A pump's rotor is driven at up to 48 rpm, in either direction, by a 17-tooth brass pinion through the gear wheel asked for here, which must give 4 to 1 and run without grease in a warm case. The pinion has module 1 and 20 degree teeth, its axis is 42.7 from the spindle's, and its teeth lie 5.5 to 15.5 below the deck's underside. The wheel sits on an 8 mm spindle that ends 27.5 below the deck, and a 3 mm cross pin, 14 long, 22.5 below the deck passes on 1 N m; a bracket leaves 13 mm of radius round the spindle below the teeth, an 18 mm hole in the deck leaves room above, and 2,000 wheels are needed a year.

Four to one on 17 teeth gives 68 teeth and a 68 mm pitch circle. I mould the wheel in acetal, which runs dry on brass and at 2,000 a year comes out with finished teeth.

At 1 N m the tooth force is 1000 / 34 = 29 N. With 8 mm of face that bends a tooth by 29 / (8 x 1 x 0.42) = 9 MPa, which acetal carries easily. The teeth are 0.1 mm thin for backlash. The axes stand 0.2 mm wider than the pitch circles ask, which leaves room for the wheel to grow when warm.

Both faces are cored 2.5 mm deep, leaving a 3 mm web in the middle and a rim of nearly the same thickness, so the wheel cools evenly and stays round. The hub is 28 mm long, to guide the wheel on the spindle and reach the cross pin. There the pin bears on the hub with about 11 MPa. Bore and pin hole are reamed after moulding.

CAD program (build123d, mm):

```python
"""Wheel. z = 0 is the lower face of its teeth, 14.5 below the deck's underside. The bore and the cross pin's hole are reamed."""

from math import acos, cos, degrees, pi, radians, sin, tan
from build123d import *

UP = (Align.CENTER, Align.CENTER, Align.MIN)
SIDES = (-1, 1)


def polar(r, angle, about=(0, 0)):
    return about[0] + r * cos(radians(angle)), about[1] + r * sin(radians(angle))


MODULE = 1
WHEEL_Z = 68
BACKLASH = 0.1
WHEEL_FACE = 8
WHEEL_HUB = (-12, 16)
WHEEL_PIN = WHEEL_HUB[0] + 4
BEARING_D = 8
CROSS_PIN = 3
CROSS_PIN_L = 14
WALL = 2.5


def pierce(plane, holes, depth):
    """Cuts (diameter, places) holes from a plane, depth to either side."""
    with BuildSketch(plane) as cut:
        for d, places in holes:
            with Locations(*places):
                Circle(d / 2)
    extrude(cut.sketch, depth, both=True, mode=Mode.SUBTRACT)


def turned(*profile):
    """Revolves a profile of (radius, z) about Z."""
    with BuildSketch(Plane.XZ) as half:
        Polygon(*profile, align=None)
    revolve(half.sketch, Axis.Z)


def gear(teeth):
    """Outline of a 20 degree involute gear with a tooth on +X."""
    pitch = MODULE * teeth / 2
    base, root, tip = pitch * cos(radians(20)), pitch - 1.25 * MODULE, pitch + MODULE
    start = max(base, root)

    def half(r):
        roll = [tan(a) - a for a in (acos(base / pitch), acos(base / r))]
        return degrees((pi * MODULE / 2 - BACKLASH) / 2 / pitch + roll[0] - roll[1])

    with BuildSketch() as outline:
        with BuildLine():
            for a in (360 * i / teeth for i in range(teeth)):
                for s in SIDES:
                    ThreePointArc(*[polar(r, a + s * half(r)) for r in (start, pitch, tip)])
                    if start > root:
                        Line(polar(root, a + s * half(start)), polar(start, a + s * half(start)))
                CenterArc((0, 0), tip, a - half(tip), 2 * half(tip))
                CenterArc((0, 0), root, a + half(start), 360 / teeth - 2 * half(start))
        make_face()
    return outline.sketch


machined = True

low, high = WHEEL_HUB
with BuildPart() as wheel:
    extrude(gear(WHEEL_Z), WHEEL_FACE)
    with BuildSketch(Plane.XY, Plane.XY.offset(WHEEL_FACE).reverse()):  # cored to a web in the middle
        Circle(MODULE * WHEEL_Z / 2 - 4)
    extrude(amount=WALL, taper=2, mode=Mode.SUBTRACT)
    turned((0, low), (6.8, low), (7, WHEEL_FACE / 2), (6.8, high - 2), (6, high - 2), (5.9, high), (0, high))
    with Locations((0, 0, low)):
        Cone(BEARING_D / 2 - 0.4, BEARING_D / 2 - 0.1, high - low, align=UP, mode=Mode.SUBTRACT)
    if machined:
        Hole(BEARING_D / 2)
        pierce(Plane.YZ, [(CROSS_PIN, [(0, WHEEL_PIN)])], CROSS_PIN_L)

result = wheel.part
```
